Outward half of an EEG headset's pod, which also carries a swinging electrode arm. Joint plane X = 0, outwards +X, Y back, Z up.

- Meets the inner half along (Y, Z, radius): (2, 14, 3), (32, 0, 20), (123, 0, 8), (123, 49, 5), (72, 46, 60), (2, 38, 3).
- Inner half's screw seats at X = -1.3: (12, 26), (115, 9), (115, 41); screws 2.2 mm, reaching X = 3.7.
- A headband 2.6 mm thick and 17 wide, centred on X = 0 and Z = 26, enters at the front as far as Y = 17, lies over the first seat with a 4.8 mm eye and must not lift. Two 0.8 mm wires of the headset's signal tap leave beside it, at X = 2, Z = 31.
- In the top edge, on X = 0: a switch knob 2.6 mm wide at Y = 24, and a 1.9 mm lamp at Y = 34.
- The arm's electrode lead, 0.9 mm, passes through the outer face at (20.5, 10); a 2.7 mm ferrule behind the hole takes any pull.
- Arm axis at (30, 18): hub bore 10.2, hub from X = 8.6 to 13.6, then a washer 0.8 thick pressing with 25 N, then a cap with a central screw and two 1.8 mm holes at Y ±3.7.
- The arm, 9 mm high, stops level (pointing forwards) and upright. It brings 0.09 N m across its axis.
- Flush cell door, 1.8 thick: Y 48.9 to 99.8, Z 4.7 to 19.3. Its latch, 6 mm wide, reaches forward to Y 45 and hooks 0.9 under the opening's front edge; a tongue hooks 1.5 under the rear one.
- 2,000 yearly.

The arm's bearing is the demanding part of this shell, and I mould pin, stop and pod in one piece of ABS, with a 1.6 mm wall and a depth of 8 mm.

The pin is 10 mm and ends at X = 14.4, exactly hub plus washer, so the cap lands on it and sets the washer's squeeze. Two 1.6 mm pips key the cap. Solid, the pin would sink, so it is cored to a 1.5 mm tube round a screw boss. As a tube of 10 over 7 mm it sees 90 / 75 = 1.2 MPa in bending, and 25 / 40 = 0.6 MPa more from the washer's pull. Two 1.1 mm ribs inside carry its moment to the side walls.

One block above and behind the pin makes both stops: the arm's tail meets its underside when level, the raised stem meets its front.

The front screw boss tapers from 4.7 to 4.4 mm and passes through the band's eye. A rib through it ends 0.1 mm above the band and keeps it down.

The door's opening is 15 mm high with ledges 1.2 mm wide along both sides, and a shallow notch in front admits a fingernail.

The part in CadQuery (millimetres):

```python
"""Pod outer shell."""

import cadquery as cq

DRAFT = 0.6
POD_HALF, POD_WALL, POD_DRAFT = 8.0, 1.6, 3
POD_OUTLINE = [(2, 14, 3), (32, 0, 20), (123, 0, 8), (123, 49, 5), (72, 46, 60), (2, 38, 3)]  # Y, Z, corner radius
POD_SCREWS = [(12, 26), (115, 9), (115, 41)]
BAND_Z = 26.0
BAND_W = 17.0
BAND_THICK = 2.6
BAND_TONGUE = 15.0
BAND_RIB_T, BAND_PLAY = 1.1, 0.1  # a rib through the outer shell's front boss keeps the band's tongue down on the inner shell's boss
ARM_PIVOT = (30.0, 18.0)
ARM_W = 5.0
ARM_X = POD_HALF + 0.6 + ARM_W / 2
HUB_D = 18.0
ARM_PIN_D = 10.0
ARM_ROOT_H = 9.0
STOP_R = 16.0
WAVE_H = 0.8
ARM_CAP_T, ARM_PIP_D, ARM_PIP_R = 1.8, 1.6, 3.7  # two pips key the cap, so that the arm can't turn the screw
POD_SWITCH_Y = 24.0
POD_LAMP_Y = 34.0
TAP_LEAD_Z = 31.0
DOOR_FRONT = 44.8
DOOR_REAR = 100.0
DOOR_H = 15.0
DOOR_T = 1.8
DOOR_LEDGE = 1.2
LATCH_W = 6.0
NAIL_L, NAIL_DEEP = 4.0, 0.7  # notch before the flush latch
AAA_Z = 12.0


def outline(corners):
    """A polygon of (y, z, corner radius)."""
    points = [cq.Vector(0, y, z) for y, z, r in corners]
    face = cq.Face.makeFromWires(cq.Wire.makePolygon(points, close=True))
    for point, (y, z, r) in zip(points, corners):
        corner = min(face.Vertices(), key=lambda v: (v.Center() - point).Length)
        face = face.fillet2D(r, [corner])
    return cq.Workplane("YZ").add(face.outerWire()).toPending()


def pod_form(inset):
    """The solid form of the outer shell, that far inside its skin."""
    s = outline(POD_OUTLINE)
    if inset:
        s = s.offset2D(-inset)
    return s.extrude(POD_HALF - inset, taper=POD_DRAFT).faces(">X").edges().fillet(2.4 - inset)


def make_peg(y, z, x0, x1, d0, d1):
    peg = cq.Solid.makeCone(d0 / 2, d1 / 2, abs(x1 - x0), cq.Vector(x0, y, z), cq.Vector(1 if x1 > x0 else -1, 0, 0))
    return cq.Workplane(obj=peg)


POD_NOSE = POD_OUTLINE[0][0]
POD_SEAT_X = -1.3

ARM_PIN_END = ARM_X + ARM_W / 2 + WAVE_H
ARM_LEAD = (ARM_PIVOT[0] - 9.5, ARM_PIVOT[1] - 8)
DOOR_X = POD_HALF - DOOR_T


def make_arm_stop(inset):
    """One block for both ends: the arm's tail meets its underside, the raised stem its front."""
    near, clear = ARM_ROOT_H / 2, HUB_D / 2
    corners = [(near, clear), (clear, near), (STOP_R, near), (STOP_R, clear), (clear, STOP_R), (near, STOP_R)]
    start = POD_HALF - POD_WALL * (1 if inset else 0.5)
    s = cq.Workplane("YZ", origin=(start, *ARM_PIVOT)).polyline(corners).close()
    if inset:
        s = s.offset2D(-inset)
    return s.extrude(ARM_X + 1.5 - inset - start, taper=DRAFT)


def make_pivot_room():
    """Cores out the arm's pin round its screw boss, and the stop."""
    wall, top = POD_HALF - POD_WALL, ARM_PIN_END - POD_WALL
    return (
        make_peg(*ARM_PIVOT, wall - 0.1, top, 7.1, 6.9)
        .cut(make_peg(*ARM_PIVOT, wall + 1, top, 4.4, 4.6))
        .union(make_arm_stop(1.4))
    )


def make_door_way(x):
    """The door's opening, from that depth outwards."""
    return (
        cq.Workplane("YZ", origin=(x, (DOOR_FRONT + DOOR_REAR) / 2, AAA_Z))
        .rect(DOOR_REAR - DOOR_FRONT, DOOR_H)
        .extrude(POD_HALF - x)
        .edges("|X")
        .fillet(1)
    )


wall = POD_HALF - POD_WALL
p = pod_form(0).cut(pod_form(POD_WALL))

band_rib = (
    cq.Workplane(cq.Plane(origin=(wall + 0.5, POD_NOSE + POD_WALL, BAND_Z), xDir=(0, 1, 0), normal=(-1, 0, 0)))
    .rect(BAND_TONGUE - POD_WALL, BAND_RIB_T, centered=(False, True))
    .extrude(wall + 0.5 - BAND_THICK / 2 - BAND_PLAY, taper=DRAFT)
)
p = p.union(band_rib)

for y, z in POD_SCREWS:
    p = p.union(make_peg(y, z, wall + 0.5, POD_SEAT_X, 4.7, 4.4))
    p = p.cut(make_peg(y, z, POD_SEAT_X, wall - 0.2, 1.85, 1.65))

ribs = (  # they carry the pin's moment to the side walls
    cq.Workplane(cq.Plane(origin=(wall + 0.5, ARM_PIVOT[0], 0), xDir=(0, 1, 0), normal=(-1, 0, 0)))
    .rarray(ARM_PIN_D - 1.4, 1, 2, 1)
    .rect(1.1, 100)
    .extrude(4, taper=DRAFT)
    .intersect(pod_form(POD_WALL / 2))
)
p = p.union(ribs)

p = p.union(make_peg(*ARM_PIVOT, wall + 0.5, ARM_X - ARM_W / 2, HUB_D - 0.8, HUB_D - 1))
p = p.union(make_peg(*ARM_PIVOT, POD_HALF, ARM_PIN_END, ARM_PIN_D, ARM_PIN_D - 0.15))
for side in (-1, 1):
    p = p.union(make_peg(ARM_PIVOT[0] + side * ARM_PIP_R, ARM_PIVOT[1], ARM_PIN_END, ARM_PIN_END + ARM_CAP_T - 0.4, ARM_PIP_D, ARM_PIP_D - 0.1))
p = p.union(make_arm_stop(0))
p = p.cut(make_pivot_room())
p = p.cut(make_peg(*ARM_PIVOT, ARM_PIN_END, wall, 1.95, 1.75))
p = p.cut(make_peg(*ARM_LEAD, wall - 0.1, POD_HALF, 2.2, 2.0))

for side in (-1, 1):  # ledges for the door
    ledge = cq.Workplane("XY").box(1.6, DOOR_REAR - DOOR_FRONT - 8, 2 * DOOR_LEDGE, centered=(False, True, True))
    p = p.union(ledge.translate((DOOR_X - 1.1, (DOOR_FRONT + DOOR_REAR) / 2, AAA_Z + side * DOOR_H / 2)))
p = p.cut(make_door_way(DOOR_X))

notch = [(POD_HALF, DOOR_FRONT - NAIL_L), (POD_HALF, DOOR_FRONT + 1), (POD_HALF - NAIL_DEEP, DOOR_FRONT + 1), (POD_HALF - NAIL_DEEP, DOOR_FRONT - 1)]
p = p.cut(cq.Workplane("XY", origin=(0, 0, AAA_Z)).polyline(notch).close().extrude(LATCH_W / 2, both=True))

# Split between both shells: band, the tap's lead beside it, switch knob and lamp.
for y, z, l, h, half in (
    (POD_NOSE + 1, BAND_Z, 6, BAND_W + 0.3, BAND_THICK / 2),
    (POD_NOSE + 1, TAP_LEAD_Z, 6, 1.8, 2.8),
    (POD_SWITCH_Y, 40, 7, 6, 1.8),
    (POD_LAMP_Y, 41, 2.4, 5, 1.2),
):
    p = p.cut(cq.Workplane("YZ", origin=(0, y, z)).rect(l, h).extrude(half, both=True, taper=5))

result = p
```
